Two lifting chains of a stacker mast are anchored at the top of its fixed rails, and one cross member must take their pull; 150 a year. Measure from the mast's centre line and from the rails' rear faces. The rails are channels, 696 mm over their outsides, with flanges 44 mm wide. The chain anchors have M12 studs, 213 mm either side of centre and 16 mm behind the rails. With the relief valve open, each pulls upward with 10.8 kN. The moving mast passes only 4 mm ahead of the rails' rear faces, so the space between the rails is not free. In the middle, the member also carries an eye 116 mm wide, by which the mast of about 480 kg is hoisted.

The moving mast forces the tie behind the rails, so it is a straight bar welded across their rear faces. I saw it from S355 flat, 31.75 by 57.15, to a length of 696, flush with the rails' outsides.

It stands on edge because the chains pull upward. From the middle of a flange to a stud is 113 mm, so bending is 10.8 kN x 113 mm = 1.22 kNm. The weakest section is at a stud hole, where 18.25 of the width remains: a modulus of 9,930 mm³ and 123 MPa, about a third of the yield strength.

The depth of 31.75 puts the studs, 16 behind the rails, in the middle of the bar. Both holes are 13.5 and go right through, so the studs can be adjusted with nuts from below. The flat top gives the hoisting eye a straight weld.

CAD program (CadQuery, mm):

```python
"""Top tie. x runs from the mast's centre line, y forward from the bar's rear face and z up from its underside; the rails' rear faces lie at y = 31.75.
OUTER_REAR and CHAIN_REAR count from the truck's origin, and only their difference, 16, is used."""

import cadquery as cq

CLEARANCE = {3: 3.4, 4: 4.5, 5: 5.5, 6: 6.6, 8: 9, 10: 11, 12: 13.5, 16: 17.5}
SIDES = (1, -1)
OUTER_X = 348
OUTER_REAR = -88
TOP_TIE_D, TOP_TIE_H = 31.75, 57.15
CHAIN_X = 213
CHAIN_REAR = OUTER_REAR - 16


def bar(w, h, length):
    """A sawn bar along x, about its middle, with its corner on the axis."""
    return cq.Workplane("XY").box(length, w, h, centered=(True, False, False))


result = (
    bar(TOP_TIE_D, TOP_TIE_H, 2 * OUTER_X)
    .faces(">Z")
    .workplane(origin=(0, 0, TOP_TIE_H))
    .pushPoints([(s * CHAIN_X, CHAIN_REAR - OUTER_REAR + TOP_TIE_D) for s in SIDES])
    .hole(CLEARANCE[12])
)
```
